An optical encoder at the rear of a motor needs a base that holds its two circuit boards true to the shaft. 10,000 a year.

Heights count from the base's seat, three bosses with M3 threads on radius 24, at 50°, 170° and 290°. The bosses stand on a wall 3 thick, whose face lies 2.5 below the seat. A 28.01 bore, in a ring 34 across and concentric with the shaft, begins 0.5 below the seat; a bearing lies 3.5 below. A 3 mm hole through the wall, on radius 24 at 110°, sets the angle.

The main board is 60 across and lies at height 13. It has three 2.2 tapping screws on radius 26.3, at 30°, 150° and 270°, and two 2 mm locating holes, each 5.5 beside a screw. A light board lies at 2.5, with two tapping screws 20 out and 7 either side of the 210° line; its pins stick out below. A 42 mm glass disc turns between the boards, on a 22 mm hub that reaches down to 2.1. A 0.2 optical gap is set from the side. About 90 °C, dry.

Optics with a 0.2 gap can't stand a base that creeps or swells, so it is PPS with 40% glass, stiff at 90 °C.

A spigot centres it in the bearing bore. Moulding alone won't hold that fit, so it carries 0.25 of stock and is machined to 27.94. It is 2.5 long and stops 1 mm short of the bearing. A peg at 110° sets the angle.

The floor is 2.5 thick and 60 across, with a 24 hole for the hub. Three posts carry the main board at 13. They stand outside the glass disc, and the sides between them stay open for the feeler and the key that set the gap. A closed wall would block both.

Small wings on the posts widen them, and two carry pegs for the board's locating holes. The posts are cored from below against sink marks. Under the light board are two screw bosses and a slot that clears its pins.

CAD program (OpenSCAD, mm):

```openscad
// Encoder base.

$fn = 96;
eps = 0.01;

CLEARANCE_3 = 3.4;
BOARD_T = 1.6;
BASE_SCREW_R = 24;
BASE_SCREW_ANGLE = 50;
BASE_D = 60;
BASE_T = 2.5;
BASE_H = 13;
BASE_HOLE = 24;
BASE_SPIGOT_D = 27.94;
BASE_SPIGOT_L = 2.5;
BASE_STOCK = 0.25;
CLOCK_D = 3;
CLOCK_L = 4.5;
CLOCK_ANGLE = 110;
PEG_PLAY = 0.08;
PEG_CHAMFER = 0.3;
POST_R = 26.3;
POST_D = 4.8;
POST_ANGLE = 30;
POST_HOLE = 1.75;
POST_HOLE_DEPTH = 6;
POST_CORE_D = 2.2;
WING_T = 2.4;
WING_DRAFT = 1;
BOARD_PEG_D = 2;
BOARD_PEG_OFF = 5.5;
OPTICS_ANGLE = 210;
TRACK_R = 17;
LIGHT_SCREW = [20, 7];
LIGHT_BOSS_H = 1.5;
HEADER_X = 24;
HEADER_WINDOW = 5;

module at_posts(turns = [0, 120, 240])
    for (turn = turns)
        rotate(POST_ANGLE + turn) translate([POST_R, 0, 0]) children();

module at_light_screws()
    rotate(OPTICS_ANGLE)
        for (side = [1, -1])
            translate([LIGHT_SCREW[0], side * LIGHT_SCREW[1], 0]) children();

// Stands on z = 0, with its root sunk by eps and its tip chamfered.
module peg(d, length) {
    r = d / 2 - PEG_PLAY / 2;
    rotate_extrude()
        polygon([[0, -eps], [r, -eps], [r, length - PEG_CHAMFER],
                 [r - PEG_CHAMFER, length], [0, length]]);
}

module moulding_section() {
    rim = BASE_D / 2;
    spigot = BASE_SPIGOT_D / 2 + BASE_STOCK;
    hole = BASE_HOLE / 2;
    end = -BASE_SPIGOT_L;
    polygon([[hole, 0], [hole + 0.1, end], [spigot - 0.6, end], [spigot, end + 0.6],
             [spigot, 0], [rim, 0], [rim - 0.05, BASE_T], [hole + 0.1, BASE_T]]);
}

// The spigot is turned down to its diameter.
module flange()
    rotate_extrude($fn = 240)
        difference() {
            moulding_section();
            translate([BASE_SPIGOT_D / 2, -BASE_SPIGOT_L]) square([2, BASE_SPIGOT_L]);
        }

// wings, which carry the board's pegs
module wing() {
    h = BASE_H - BASE_T;
    hull()
        for (y = [-BOARD_PEG_OFF, -1])
            translate([0, y, BASE_T])
                cylinder(h = h, r1 = WING_T / 2 + h * tan(WING_DRAFT), r2 = WING_T / 2);
}

module post()
    translate([0, 0, BASE_T])
        cylinder(h = BASE_H - BASE_T, r1 = POST_D / 2 + 0.2, r2 = POST_D / 2);

module post_hole()
    translate([0, 0, BASE_H - POST_HOLE_DEPTH])
        cylinder(h = POST_HOLE_DEPTH + eps, r1 = POST_HOLE / 2 - 0.03, r2 = POST_HOLE / 2 + 0.03);

module post_core()
    translate([0, 0, -eps])
        cylinder(h = BASE_H - POST_HOLE_DEPTH - 1.5 + eps,
                 r1 = POST_CORE_D / 2 + 0.1, r2 = POST_CORE_D / 2);

// Open between its posts, for the feeler and the key that set the optical gap.
difference() {
    union() {
        flange();
        at_posts() {
            wing();
            post();
        }
        at_posts([0, 120])
            translate([0, -BOARD_PEG_OFF, BASE_H]) peg(BOARD_PEG_D, BOARD_T);
        rotate(CLOCK_ANGLE) translate([BASE_SCREW_R, 0, 0])
            mirror([0, 0, 1]) peg(CLOCK_D, CLOCK_L);
        at_light_screws()
            translate([0, 0, -LIGHT_BOSS_H])
                cylinder(h = LIGHT_BOSS_H, r1 = POST_D / 2 - 0.1, r2 = POST_D / 2);
    }

    at_posts() {
        post_hole();
        post_core();
    }
    at_light_screws()
        cylinder(h = 2 * BASE_T + 2 * eps, d = POST_HOLE, center = true);

    translate([0, 0, -eps])
        linear_extrude(BASE_T + 2 * eps) {
            for (k = [0:2])
                rotate(BASE_SCREW_ANGLE + 120 * k) translate([BASE_SCREW_R, 0])
                    circle(d = CLEARANCE_3);
            // for the pins under the light board
            rotate(OPTICS_ANGLE)
                hull()
                    for (x = [TRACK_R, HEADER_X])
                        translate([x, 0]) circle(d = HEADER_WINDOW);
        }
}
```
